One slider of a linear axis closes the loop of an open toothed belt, and each cut end needs an anchor on it. Two to an axis make 600 a year.

- Belt: HTD 3M, 3 mm pitch, 15 mm wide, teeth down, with 1.23 mm of back above the tooth line. It pulls with up to 220 N.
- Slider: a cross slot, 21.1 mm long in the belt's direction and 44 mm wide, whose floor is 5.4 mm below the belt's tooth line. Along the slot's middle, M3 threads lie 11.5 mm to each side of the belt's centreline. Between the threads the floor is open for 17 mm.
- A flat steel plate, 29 mm wide, is screwed down over the belt by the same two screws.
- The belt must not creep, and the grip must not depend on how hard the fitter tightens.

To hold without creep, the belt's own teeth must carry the pull. The slot has room for seven of them, so the clamp is 7 x 3 = 21 mm long and each tooth takes 220 / 7 = 31 N. The slot's walls take the force from the clamp, with 0.1 mm of play in all, so the screws only press.

The belt lies in a channel 17 mm wide between two lands. The lands stand 1.13 mm above the tooth line and the belt's back is 1.23 mm, so the plate closes metal on metal and always squeezes the belt by 0.1 mm, however tight the screws are.

I saw the blank from 6061-T6 flat bar and mill the channel and the grooves, which are 1.9 mm wide and 1.28 mm deep. Their round ends are what a ball-nosed cutter leaves. The body is 29 mm wide and 6.5 mm high, with 4.1 mm of metal under the grooves where it bridges the open floor.

The part in FreeCAD (millimetres):

```python
"""Belt end clamp. The belt's end is laid in its grooves; the back plate closes on the lands beside it. z = 0 is the top of the teeth."""

import math

import FreeCAD as App
import Part
from FreeCAD import Vector

CLEAR = {2.5: 2.9, 3: 3.4, 4: 4.5, 5: 5.5}  # ISO 273 medium
SIDES = (-1, 1)
UP = Vector(0, 0, 1)
TUNNEL_W = 17
BELT_PITCH = 3
BELT_W = 15
BELT_BACK = 1.23
GROOVE_W = 1.9
GROOVE_DEEP = 1.28
CLAMP_TEETH = 7
CLAMP_W = 29
CLAMP_T = 6.5
CLAMP_SCREW_Y = 11.5
CLAMP_L = CLAMP_TEETH * BELT_PITCH
BELT_SQUEEZE = 0.1  # every clamp closes metal on metal, and leaves the belt's back this much thinner
LAND_H = BELT_BACK - BELT_SQUEEZE


def holes(mouths, facing, d, depth):
    """A hole at each mouth, into a face that looks along `facing`."""
    return [Part.makeCylinder(d / 2, depth, p, facing * -1) for p in mouths]


def slab(x, y, z):
    """A box between two values on each axis."""
    return Part.makeBox(abs(x[1] - x[0]), abs(y[1] - y[0]), abs(z[1] - z[0]), Vector(min(x), min(y), min(z)))


def about(width, centre=0):
    return centre - width / 2, centre + width / 2


CLAMP_GROOVES = [(k - CLAMP_TEETH // 2) * BELT_PITCH for k in range(CLAMP_TEETH)]


def belt_groove():
    """The groove for one of the belt's teeth, at x = 0."""
    r = GROOVE_W / 2
    z = r - GROOVE_DEEP
    c = r * math.sqrt(0.5)

    y = -BELT_W / 2
    low_left, low_right = Vector(-r, y, z), Vector(r, y, z)
    section = Part.Wire([
        Part.Arc(low_left, Vector(0, y, z - r), low_right).toShape(),
        Part.makePolygon([low_right, Vector(r, y, GROOVE_DEEP), Vector(-r, y, GROOVE_DEEP), low_left]),
    ])
    groove = Part.Face(section).extrude(Vector(0, BELT_W, 0))

    # the grooves' round ends
    y = BELT_W / 2
    bottom, side = Vector(0, y, z - r), Vector(r, y, z)
    half = Part.Wire([
        Part.Arc(bottom, Vector(c, y, z - c), side).toShape(),
        Part.makePolygon([side, Vector(r, y, GROOVE_DEEP), Vector(0, y, GROOVE_DEEP), bottom]),
    ])
    end = Part.Face(half).revolve(Vector(0, y, 0), UP, 180)
    return groove.fuse([end, end.rotated(Vector(0, 0, 0), UP, 180)])


clamp = slab(about(CLAMP_L), about(CLAMP_W), (LAND_H - CLAMP_T, LAND_H))
clamp = clamp.cut(slab(about(CLAMP_L), about(TUNNEL_W), (0, LAND_H)))
groove = belt_groove()
clamp = clamp.cut([groove.translated(Vector(x, 0, 0)) for x in CLAMP_GROOVES])
clamp = clamp.cut(holes([Vector(0, s * CLAMP_SCREW_Y, LAND_H) for s in SIDES], UP, CLEAR[3], CLAMP_T))

result = clamp
Part.show(result)
```
